A rover's rear bogie must return to level by itself from swings of 30 degrees either way. Design the spring; ten a year.

It sits round a fixed housing of 26 mm diameter, in 13.4 mm of length between a flange and a 32 mm keeper. A fixed 4 mm post stands 20 mm from the axis. The bogie's own 4 mm pin stands at 26 mm, in line with the post when level. Both run the full length of that space.

When driving, 0.08 N m is left that tries to lift a wheel, and rough ground adds to that, so I want at least 0.4 N m from the moment the bogie leaves level. The bogie's share of the weight gives 0.99 N m and must still be able to swing it to its stop, so stay below 0.9 there. Draw it fitted, with the bogie 19 degrees from level.

One torsion spring can centre both ways if its two legs grip post and pin between them. Whichever way the bogie swings, one leg stays on the post and the pin carries the other away.

It is of 2 mm spring wire and has four coils at 30 mm mean diameter when fitted, with the bogie level. That gives 206,000 x 2⁴ / (64 x 30 x 4) = 429 N mm per radian. Wound up by 70 degrees when fitted, it holds 0.52 N m at level and 0.75 N m at 30 degrees, between the two limits. The wire then sees about 950 MPa in bending, which is normal for spring wire.

Those 70 degrees also tighten the coils, so I wind it larger than drawn: 4 - 70/360 = 3.8 coils, at 30 x 4 / 3.8 = 31.5 mm mean diameter. Wound to four coils at 30 mm, it would close to 26.05 mm inside at the stop and bind on the housing.

At level the inside is 28 mm, 1 mm clear of the housing all round; winding up from there to the stop shrinks it by only 0.6 mm. At a pitch of 2.6 mm it takes 12.6 mm of the length. Each leg turns outward through a 3 mm bend, lies against the pins' sides and ends at 28.5 mm, past the outer pin.

CAD program (CadQuery, mm):

```python
"""Rear spring."""

import cadquery as cq

STOP_D = 4
SPRING_R = 15
SPRING_WIRE = 2
SPRING_COILS = 4
SPRING_PITCH = 2.6
SPRING_REACH = 28.5
SPRING_KNEE = (STOP_D + SPRING_WIRE) / 2
HULL_PITCH = 27
REAR_TILT = 8
BOGIE_POSE = (-HULL_PITCH, REAR_TILT - HULL_PITCH)


def spring_leg(side, spread):
    """The frame of the first (-1) or last (1) leg: x runs outward through the pin that it grips, which lies on its other side."""
    turn = (360 * SPRING_COILS + spread) * (side > 0)
    return cq.Location((0, 0, SPRING_PITCH * turn / 360), (0, 0, 1), turn)


spread = -BOGIE_POSE[1]

knee = SPRING_R + SPRING_KNEE
height = spring_leg(1, spread).toTuple()[0][2]
spring = (
    cq.Workplane("XZ")
    .moveTo(SPRING_R, 0)
    .circle(SPRING_WIRE / 2)
    .sweep(cq.Wire.makeHelix(SPRING_PITCH, height, SPRING_R), isFrenet=True)
)
for side in (-1, 1):
    leg = spring_leg(side, spread)
    bend = (
        cq.Workplane("XZ")
        .moveTo(SPRING_R, 0)
        .circle(SPRING_WIRE / 2)
        .revolve(90, (knee, 0, 0), (knee, -side, 0))
    )
    straight = (
        cq.Workplane("YZ", origin=(knee, 0, 0))
        .moveTo(side * SPRING_KNEE, 0)
        .circle(SPRING_WIRE / 2)
        .extrude(SPRING_REACH - knee)
    )
    for piece in (bend, straight):
        spring = spring.union(cq.Workplane(obj=piece.val().moved(leg)))

result = spring
```
